Bare steel is slippery in a cleanroom glove, so the push bar of a wafer-pod cart needs a soft covering where the fingers close round it. The bar is a level tube of 25 mm diameter, straight for 400 mm between its bends, and both its ends are already fixed when the covering goes on. The covering must stay put under a 200 N push, stand isopropanol and deionised water at 15 to 30 °C, and pass charge from hand to bar through less than 1e9 ohm. The yearly need is 200.

A closed sleeve cannot be threaded on, because the bar's ends are fixed. The grip is therefore an open C profile that snaps on from below and is glued.

It wraps 220° of the bar. The mouth is then about 23.6 mm wide against a 25 mm tube, so the lips spring over and hold the strip while the glue sets. The bore is 25.1 mm, which leaves 0.05 mm for adhesive.

The wall is 1.5 mm, with eleven lengthwise ribs standing about 0.75 mm proud where the fingers curl. All features run along the length, so the piece is simply cut from extruded profile. At 370 mm it stays 15 mm clear of each bend.

The material is EPDM in a static-dissipative grade, which stands the wipes. The glue film lies in the charge's path, so the resistance to the bar has to be measured on the fitted grip.

The model, in OpenSCAD:

```openscad
// Grip. A ribbed C profile along x that wraps the underside of the handle's bar.

$fn = 96;

HANDLE_D = 25;
GRIP_L = 370;
GRIP_T = 1.5;
GRIP_WRAP = 220;
GRIP_RIBS = 11;
GRIP_RIB_D = 2;
GLUE = 0.05;

inner = HANDLE_D / 2 + GLUE;
lip = HANDLE_D * tan(GRIP_WRAP / 2 - 90);

module profile() {
    difference() {
        union() {
            circle(inner + GRIP_T);
            for (i = [0 : GRIP_RIBS - 1])
                rotate(-90 - GRIP_WRAP * (1 - 1 / GRIP_RIBS) / 2 + i * GRIP_WRAP / GRIP_RIBS)
                    translate([inner + GRIP_T - GRIP_RIB_D / 8, 0])
                        circle(d = GRIP_RIB_D);
        }
        circle(inner);
        polygon([[0, 0], [HANDLE_D, lip], [0, 2 * HANDLE_D], [-HANDLE_D, lip]]);
    }
}

module grip() {
    rotate([90, 0, 90])
        linear_extrude(GRIP_L, center = true)
            profile();
}

grip();
```
